A finger lifts a clamp's release lever with up to 100 N, often through a thin glove, and the bare steel tail would be hard on it. This part covers the tail from 49 mm below the lever's pivot, the datum, to its end at about 103 mm.

The tail is a flat bar 5 mm thick, narrowing from about 9 mm to 6 mm toward its free end, with a 3 mm cross hole 58 mm below the pivot. At rest it lies in a handle whose walls are 11 mm apart or more. The cover must stay on through oil, sweat and repeated pulling. 50,000 a year.

Soft PVC is kind to the finger, stands oil and sweat reasonably well, and is cheap to mould. I mould it straight onto the finished lever, so it follows the tapered tail closely and needs no fitting.

The taper works against it, since every pull toward the free end would loosen a plain tube. The plastic therefore runs through the 3 mm cross hole and joins both sides, as a key.

The wall is 1.1 mm, thinning to about 0.7 mm over the bar's corners. That makes the sleeve 7.2 mm thick, which leaves nearly 2 mm on each side between the handle's walls. The outer edges have 2 mm radii where the finger presses. The sleeve closes over the tail's end, so no steel edge is exposed there, and it stops square at 49 mm.

The model, in FreeCAD:

```python
"""Lever sleeve."""

from math import asin, cos, degrees, radians, sin, sqrt
import FreeCAD as App
import Part
from FreeCAD import Vector


def turned(x, y, angle):
    a = radians(angle)
    return x * cos(a) - y * sin(a), x * sin(a) + y * cos(a)


C = Vector(-22.4, -29, 0)  # link on the moving handle
R = Vector(-25, -54, 0)  # release lever on the moving handle
LINK_L = 63.5
E = Vector(0, C.y - sqrt(LINK_L**2 - C.x**2), 0)  # the middle of the link's round heel
LINK_LEAN = degrees(asin(-C.x / LINK_L))
BAR_T = 5  # link and lever
SHEET = 2  # handles
SIDE_PLAY = 0.15
NARROW = BAR_T + 2 * (SIDE_PLAY + SHEET)
LINK_EDGE = 7.6
HUMP = 6.8  # the stop that sets how far the toggle passes centre
LINK_OFF = -turned(R.x - E.x, R.y - E.y, -LINK_LEAN)[0]
CREST_GAP = 1.2  # from the link at rest, so that the crest takes over only past centre
BOSS, CREST = LINK_OFF - HUMP, LINK_OFF - LINK_EDGE - CREST_GAP
NOSE = [(*turned(BOSS, -3, LINK_LEAN), 3), (*turned(BOSS, 3, LINK_LEAN), 5), (1.2, 8.5, 1.5), (-2.4, 8.5, 1.5), (-4.3, 0, 20)]
LEVER = [*NOSE, (-4, -30, 100), (-8.5, -58, 100), (-14.2, -84, 50), (-20, -107, 1.5), (-11.6, -98, 10), (2.2, -49, 50),
         (*turned(CREST, -20, LINK_LEAN), 3)]
SLEEVE_TOP, SLEEVE_WALL, SLEEVE_R = -49, 1.1, 2
KEY_AT, KEY_D = (-4.6, -58), 3  # the sleeve flows through this hole, or it would slide off the tapered tail
PIN_R = (3.8, 3.2, 5, 1.2, NARROW)
PIVOT_PLAY = 0.2  # on the diameter of the lever's pivot hole
LEVER_HOLE = PIN_R[0] + PIVOT_PLAY


def outline(corners):
    """Closed polyline through (x, y, radius) corners, each rounded to its radius."""
    points = [Vector(x, y, 0) for x, y, _ in corners]
    arcs = []
    for i, (_, _, radius) in enumerate(corners):
        point = points[i]
        back = (points[i - 1] - point).normalize()
        ahead = (points[(i + 1) % len(points)] - point).normalize()
        half = back.getAngle(ahead) / 2
        reach = radius * cos(half) / sin(half)
        middle = point + (back + ahead).normalize() * (radius / sin(half) - radius)
        arcs.append((point + back * reach, middle, point + ahead * reach))

    edges = []
    for i, arc in enumerate(arcs):
        following = arcs[(i + 1) % len(arcs)]
        edges.append(Part.Arc(*arc).toShape())
        edges.append(Part.LineSegment(arc[2], following[0]).toShape())
    return Part.Wire(edges)


def plate(face, thickness):
    """Face in the XY plane, thickened evenly to both sides."""
    return face.translated(Vector(0, 0, -thickness / 2)).extrude(Vector(0, 0, thickness))


def make_lever():
    pivot = Part.makeCylinder(LEVER_HOLE / 2, BAR_T, Vector(0, 0, -BAR_T / 2))
    key = Part.makeCylinder(KEY_D / 2, BAR_T, Vector(*KEY_AT, -BAR_T / 2))
    return plate(Part.Face(outline(LEVER)), BAR_T).cut(pivot).cut(key)


above = Part.makeBox(100, 100, 100, Vector(-50, SLEEVE_TOP, -50))

sleeve_t = BAR_T + 2 * SLEEVE_WALL
sleeve = plate(Part.Face(outline(LEVER)).makeOffset2D(SLEEVE_WALL), sleeve_t).cut(above)
# the rims of both flat sides, except at the open top
rims = [
    e for e in sleeve.Edges
    if abs(abs(e.CenterOfMass.z) - sleeve_t / 2) < 1e-4 and e.CenterOfMass.y < SLEEVE_TOP - 1e-4
]
sleeve = sleeve.makeFillet(SLEEVE_R, rims).cut(make_lever())

result = sleeve
Part.show(result)
```
